Before each tool change a spindle must stop with its drive keys upright, and an inductive sensor confirms this by the part asked for here, which also keeps the drive belt from running off the rear of its pulley. The datum is the pulley's rear face: the part sits there on a 60 mm spindle seat, pressed on by a lock nut 80 mm across. The belt's back runs at 47.4 mm radius. The sensor, 12 mm across with a range of 2 mm, looks forward from 3.5 mm behind the datum at 66 mm radius, straight below the axis. The spindle turns at up to 6,000 rpm and is withdrawn forward through a 145 mm bore with the part on it. We build 50 spindles a year.

One flat disc can do both jobs. I cut it by laser from 2 mm DC01 sheet, which leaves 1.5 mm to the sensor, inside its range. Mild steel is also what an inductive sensor sees best. The outside diameter is 144 mm, so the disc still passes the 145 mm bore.

The signal is a notch 16 mm wide, open at the rim, with its round end centred on the sensor's radius. It clears the 12 mm sensor by 2 mm all round. The notch stops at 58 mm radius, so the belt's edge meets an unbroken face.

Alone, the notch would leave 200 g mm of unbalance, about 79 N at 6,000 rpm. Five 8 mm holes on the opposite side, at 53 mm radius, cancel it, and they too lie outside the belt. The bore is plain, 60.2 mm: the fitter turns the notch in line with the keys and tightens the nut. Zinc plating protects the sheet.

The model, in CadQuery:

```python
"""Orient vane."""

import cadquery as cq

B7012 = (60, 95, 18)
QUILL_D = 145
PULLEY_FLANGE_T = 2
VANE_D = QUILL_D - 1
VANE_TRACK = 66
VANE_WINDOW = 16

vane = (
    cq.Workplane("XY")
    .circle(VANE_D / 2)
    .circle(B7012[0] / 2 + 0.1)
    .extrude(PULLEY_FLANGE_T)
    .pushPoints([(0, -VANE_D / 2)])
    .slot2D(VANE_D - 2 * VANE_TRACK + VANE_WINDOW, VANE_WINDOW, 90)
    .cutThruAll()
    .polarArray(VANE_TRACK - 13, 66, 12, 5, fill=False)  # these balance the window
    .circle(VANE_WINDOW / 4)
    .cutThruAll()
)

result = vane
```
